- Job: keep a robot's cables from rubbing on the steel tube that leads them up through the turning waist.
- Tube: bore 36 mm, length 130 mm, outside 40 mm at the top. Its lower end is the datum, z = 0.
- Cables: one 20 mm bundle, two of 8 mm and two of 5 mm. Side by side they fill a 31.4 mm circle. They twist and slide as the waist turns 165° each way.
- The liner is fitted first. Tube and liner then go up together, first through an O-ring of 39 mm bore that seals on the tube, then through a lip seal for a 40 mm shaft, whose free lip measures 39.6 mm.
- A rubber bush begins at z = 133. Below the tube there is free room.
- Dry inside; some dust.
- 400 a year.

The cables must touch no steel, and the tube's two rims are the worst places. So the liner is longer than the tube: it stands out 2 mm at each end, 134 mm in all, and stays 1 mm under the bush.

Acetal slides well against cable jackets and turns cleanly from rod. The bore is 32 mm, just over the 31.4 mm that the cables fill, which leaves a wall of 2 mm. The outside is 36.08 mm, a light press in the 36 mm tube, with a small chamfer to start it.

At the top a 39.5 mm flange covers the tube's rim and stops the liner from sliding down. It can't be larger, because it has to pass the seal's 39.6 mm lip. The O-ring below the seal is narrower, 39 mm, but the flange's 0.5 mm chamfer starts at 38.5 mm and presses it aside, by less than the 40 mm tube then does. The bore's mouths are chamfered 1 mm below and 1.5 mm above, where the cables bend away.

The part in CadQuery (millimetres):

```python
"""Tube liner. It stands out at both ends of the cable tube, so the cables touch no steel."""

import cadquery as cq

TURRET_LEVEL = 235  # underside of the turret's flange
LEAD = 0.5

RV_WAIST_OUTPUT = 57  # height of the output face
TUBE_SEAL = (40, 52, 7)
NECK_DEPTH = 45  # the turret's neck reaches this far below its flange, into the base
DECK_TOP = TURRET_LEVEL - NECK_DEPTH - RV_WAIST_OUTPUT
DECK_THICKNESS = 20
DECK_UNDER = DECK_TOP - DECK_THICKNESS
TUBE_END = 4
TUBE_FLANGE_THICKNESS = 4
TUBE_BORE = 36
TUBE_LENGTH = TURRET_LEVEL + TUBE_END - DECK_UNDER + TUBE_FLANGE_THICKNESS
LINER_BORE, LINER_OUTSIDE, LINER_FLANGE, LINER_LIP = 32, TUBE_BORE + 0.08, TUBE_SEAL[0] - 0.5, 2

result = (
    cq.Workplane("XY", origin=(0, 0, -LINER_LIP))
    .circle(LINER_OUTSIDE / 2)
    .extrude(LINER_LIP + TUBE_LENGTH)
    .faces(">Z")
    .workplane()
    .circle(LINER_FLANGE / 2)
    .extrude(LINER_LIP)
    .faces(">Z")
    .workplane()
    .hole(LINER_BORE)
)
result = result.faces("<Z").edges(cq.selectors.RadiusNthSelector(0)).chamfer(1)
result = result.faces("<Z").edges(cq.selectors.RadiusNthSelector(-1)).chamfer(0.3)
result = result.faces(">Z").edges(cq.selectors.RadiusNthSelector(-1)).chamfer(LEAD)
result = result.faces(">Z").edges(cq.selectors.RadiusNthSelector(0)).chamfer(1.5)
```
